- The part sits between a regulator's hand-turned adjusting screw and its two nested setting springs. It passes on the thrust but should not turn with the screw.
- Screw, from below on the axis: a greased steel point with a 120° cone between 3.5 and 5.5 mm diameter, then a 45° taper out to 12 mm.
- Main spring above: 46 mm outside, 32 mm inside, 7 mm wire, up to 2.7 kN.
- Inner spring: 30 mm outside, 20 mm inside, 5 mm wire, up to 1.6 kN.
- The bonnet round it has guide ribs that leave 47 mm at its floor. The part travels 26.5 mm up from near that floor.
- With the screw backed right off, it lies on the floor. Four 4 mm vents there, on a 46 mm circle, must still pass the air from a 7 mm² relief hole.
- Oily shop air, 5 to 50 °C.
- 3,000 pieces a year.

The screw pushes at the centre and the springs push back further out, so the plate bends most near its middle. It therefore gets thicker inward: 4 mm under the main spring, 5.5 mm under the inner one and 9 mm at the spigot. At the spigot's foot the moment is (2,700 × 10 + 1,600 × 3)/(π × 19) = 533 N mm per mm, and the stress 6 × 533/5.5² = 106 MPa, comfortable for steel.

The same steps, 31 and 19 mm wide, centre the two springs with 0.5 mm to spare all round.

A 120° dimple, 10 mm wide, matches the screw's point and keeps it central. Contact at such a small radius gives little friction torque, so the springs can hold the plate still.

The outside diameter is 46 mm. It supports the whole main coil, slides between the ribs and leaves half of each vent open: 4 × 6.3 = 25 mm², over three times the relief hole. The part is turned from free-cutting bar and zinc-plated.

The part in CadQuery (millimetres):

```python
"""Spring plate."""

from math import radians, tan
import cadquery as cq

PLATE_T = 4
STEP_D = 31
STEP_H = 1.5
SPIGOT_D = 19
SPIGOT_H = 5
DIMPLE_D = 10
DIMPLE_ANGLE = 120
MAIN_SPRING = dict(wire=7, outer=46, active_coils=4, preload=0.1)  # preset and ground; its load is static

EDGE = 0.5
DIMPLE_H = DIMPLE_D / 2 / tan(radians(DIMPLE_ANGLE / 2))


def plate_outline(d, edge):
    """A disc on z = 0; its step centres the main spring, its spigot the inner one."""
    return (
        cq.Workplane("XZ")
        .moveTo(0, DIMPLE_H)
        .lineTo(DIMPLE_D / 2, 0)
        .lineTo(d / 2 - edge, 0)
        .tangentArcPoint((edge, edge))
        .lineTo(d / 2, PLATE_T)
        .lineTo(STEP_D / 2 + 0.5, PLATE_T)
        .tangentArcPoint((-0.5, 0.5))
        .lineTo(STEP_D / 2, PLATE_T + STEP_H)
        .lineTo(SPIGOT_D / 2 + 0.5, PLATE_T + STEP_H)
        .tangentArcPoint((-0.5, 0.5))
        .lineTo(SPIGOT_D / 2, PLATE_T + SPIGOT_H - 1)
        .lineTo(SPIGOT_D / 2 - 1, PLATE_T + SPIGOT_H)
        .lineTo(0, PLATE_T + SPIGOT_H)
        .close()
    )


plate = plate_outline(MAIN_SPRING["outer"], EDGE).revolve(360, (0, 0, 0), (0, 1, 0))

result = plate
```
